- A cover over the middle of a drone's wing, where it crosses the fuselage.
- Datum: the wing's leading edge on the centre line; x aft, mm.
- Below: a cambered wing of 328 chord. The fuselage is 136 wide.
- Four M5 socket screws hold wing and fairing down together, at x 65 and 272, 45 either side. Each may pull 0.3 kN.
- In front, a hatch ends at the datum; its rear M4 screw sits at x −10.
- Behind, the parachute's hatch begins at x 330.
- A parachute sling, 16 wide, leaves the wing's top at about x 110 to 150 and runs aft under the cover. It must tear out upward when the parachute opens. Tape 48 wide can close any gap against rain.
- Low drag; removed whenever the wing comes off.
- 40 a year.

The underside has to follow the wing's camber while the top blends into the fuselage, so I print it in PA12.

The shell is 1.4 mm thick, enough for a cover that carries only air load. At the four screws, solid columns 14 mm across stand on the wing. Each screw head sits in a 10.5 mm pocket with about 2.7 mm of nylon under it, so the screws clamp the wing through the fairing. The front pockets are only some 0.5 mm deep, so those two heads stand about 4.5 mm proud and cost a little drag; the rear two are sunk. Under a head, 300 N on 33 mm² is 9 MPa, which PA12 bears.

The underside is cut to the wing's upper surface with 0.18 mm to spare, so the columns seat without forcing. The crown rises only some 7 mm above the wing's highest part.

A slit 28 mm wide runs from x 112 to the rear edge. The sling lifts straight out of it, and 48 mm tape still has 10 mm to stick to on each side. A small lug in front takes the hatch screw's insert.

CAD program (CadQuery, mm):

```python
"""Wing fairing. x runs aft from the aircraft's nose, so the datum, the wing's leading edge, lies at x 470; z is up from the propeller's axis."""

import math
import cadquery as cq

SIDES = (-1, 1)  # left, right
GLUE = 0.18  # bond line
CLEAR = {2.5: 2.9, 3: 3.4, 4: 4.5, 5: 5.5, 6: 6.6, 8: 9}  # clearance holes
HALF_W = 68
HULL = [(20, -39, 0, 0, 39, 2), (30, -47, -9, -5, 42, 2.05), (52, -61, -30, 16, 48, 2.15), (76, -71, -45, 32, 55, 2.3), (97, -78, -55, 38, 59, 2.4), (134, -87, -66, 42, 65, 2.5), (173, -93, -70, 44, 68, 2.6),
        (252, -98, -72, 47, 73, 2.6), (334, -99, -72, 48, 76, 2.6), (450, -99, -72, 49, 77, 2.6), (790, -99, -72, 49, 80, 2.6), (835, -97, -70, 49, 80, 2.6), (987, -76, -50, 49, 80, 2.6),
        (1140, -54, -29, 49, 80, 2.6), (1316, -33, -10, 55, 81, 2.5), (1620, -3, 17, 58, 78, 2.4), (1900, 26, 42, 61, 76, 2.3), (1940, 30, 45, 61, 76, 2.3)]
KEEL_DRAFT = 0.07
WING_X = 470
CHUTE_X = 800
DECK_Z = 49
PRINT_WALL = 1.4
HATCH_SCREWS = (107, 460)
BRIDLE_SLIT = (582, 62)
SLIT_W = 28
CHORD = 328
CROWN, BELLY = 0.225, 0.028  # a flat-bottomed section, 10.6 % thick
SKIN = 0.75
WING_SCREWS = (535, 742)
WING_SCREW_Y = 45
FAIRING_TOP = [(WING_X, 62, 78), (500, 82, 86.5), (540, 86.5, 91.5), (590, 87, 92), (680, 78, 86), (CHUTE_X, 53, 80)]  # station, top of the side, crown
FULLNESS = 2.6


def sin(a):
    return math.sin(math.radians(a))


def cos(a):
    return math.cos(math.radians(a))


def steps(a, b, count):
    return [a + (b - a) * k / count for k in range(count + 1)]


def blend(rows, x):
    """The row at x, on curves that pass through the given rows and never overshoot them."""
    k = min(max(sum(r[0] <= x for r in rows) - 1, 0), len(rows) - 2)
    h = rows[k + 1][0] - rows[k][0]
    t, out = (x - rows[k][0]) / h, []
    for i in range(1, len(rows[0])):
        rates = [(b[i] - a[i]) / (b[0] - a[0]) for a, b in zip(rows, rows[1:])]
        slopes = [rates[0], *(2 * p * q / (p + q) if p * q > 0 else 0 for p, q in zip(rates, rates[1:])), rates[-1]]
        out.append((1 + 2 * t) * (1 - t) ** 2 * rows[k][i] + t * (1 - t) ** 2 * h * slopes[k] + t * t * (3 - 2 * t) * rows[k + 1][i] + t * t * (t - 1) * h * slopes[k + 1])
    return out


INCIDENCE = math.degrees(math.atan(BELLY))
WING_IN_AIR = cq.Location((WING_X + SKIN, 0, DECK_Z + GLUE + SKIN + CHORD * sin(INCIDENCE)), (0, 1, 0), INCIDENCE)


def contour(x, inset, count=10):
    """Points (y, z) at even steps over the right half of the roof, from the side to the crown."""
    top, crown = blend(FAIRING_TOP, x)
    half, top, crown = HALF_W - inset, top - inset, crown - inset
    quarter = [(sin(a) ** (2 / FULLNESS), max(cos(a), 0) ** (2 / FULLNESS)) for a in steps(0, 90, 120)]
    fine = [(half * y, top + z * (crown - top - KEEL_DRAFT * half * y)) for y, z in quarter[::-1]]
    run = [0]
    for a, b in zip(fine, fine[1:]):
        run.append(run[-1] + math.dist(a, b))
    spots = [(sum(r <= s for r in run) - 1, s) for s in steps(0, run[-1], count)[1:-1]]
    return [fine[0], *(tuple(a + (b - a) * (s - run[i]) / (run[i + 1] - run[i]) for a, b in zip(fine[i], fine[i + 1])) for i, s in spots), fine[-1]]


def foil_point(t):
    return t * t, (1 - t * t) * CROWN * t


def foil(off):
    """Points (x, z) along the upper skin, off outside its inner face, from the nose to the trailing edge."""
    points = []
    for t in steps(0, 1, 18):
        (x, z), (xa, za), (xb, zb) = (foil_point(v) for v in (t, t - 1e-6, t + 1e-6))
        k = off / math.hypot(xb - xa, zb - za)
        points.append((CHORD * x - k * (zb - za), CHORD * z + k * (xb - xa)))
    return points


def foil_z(x, off):
    return CHORD * foil_point(math.sqrt(x / CHORD))[1] + off


HATCH_SEATS = [blend(HULL, x)[3] - 3.5 for x in HATCH_SCREWS]
FAIRING_SEATS = [foil_z(x - WING_X, SKIN) + (WING_IN_AIR * cq.Location((x - WING_X, 0, 0))).toTuple()[0][2] + 3 for x in WING_SCREWS]


def section(x, inset, low):
    right = contour(x, inset)
    left = [(-y, z) for y, z in right]
    knots = list(range(len(right)))
    return (
        cq.Workplane("YZ", origin=(x, 0, 0))
        .spline(left, parameters=knots)
        .spline(right[::-1], parameters=knots)
        .lineTo(HALF_W - inset, low)
        .lineTo(inset - HALF_W, low)
        .close()
        .val()
    )


def body(x0, x1, inset, low):
    return cq.Workplane(obj=cq.Solid.makeLoft([section(x, inset, low) for x in steps(x0, x1, 14)]))


skin = foil(SKIN + GLUE * 1.5)
wing = (
    cq.Workplane("XZ", origin=(0, 99, 0))
    .spline(skin, parameters=list(range(len(skin))))
    .lineTo(CHORD + 9, 0)
    .lineTo(CHORD + 9, -40)
    .lineTo(-9, -40)
    .lineTo(-9, 0)
    .close()
    .extrude(198)
    .val()
    .moved(WING_IN_AIR)
)
lug_x, lug_z = HATCH_SCREWS[1], HATCH_SEATS[1] - 4.5
lug = cq.Workplane(origin=(lug_x - 7, -8, lug_z - 6)).box(WING_X + 2 - (lug_x - 7), 16, 6, centered=False)
pillars = cq.Workplane().pushPoints([(x, side * WING_SCREW_Y) for x in WING_SCREWS for side in SIDES]).circle(7).extrude(99)
slit = cq.Workplane(origin=(BRIDLE_SLIT[0], -SLIT_W / 2, BRIDLE_SLIT[1])).box(CHUTE_X - BRIDLE_SLIT[0], SLIT_W, 99 - BRIDLE_SLIT[1], centered=False)

fairing = (
    body(WING_X + 1, CHUTE_X - 3, 0, 40)
    .cut(body(WING_X + 3, CHUTE_X - 5, PRINT_WALL, 38).cut(pillars))
    .union(lug)
    .cut(cq.Workplane(obj=wing))
    .cut(cq.Workplane(origin=(lug_x, 0, 0)).circle(2.5).extrude(99))
    .cut(slit)  # the sling rises through this slit
)
for x, seat in zip(WING_SCREWS, FAIRING_SEATS):
    spots = [(x, side * WING_SCREW_Y) for side in SIDES]
    for z, d in ((seat, 10.5), (0, CLEAR[5])):
        fairing = fairing.cut(cq.Workplane(origin=(0, 0, z)).pushPoints(spots).circle(d / 2).extrude(120 - z))

result = fairing
```
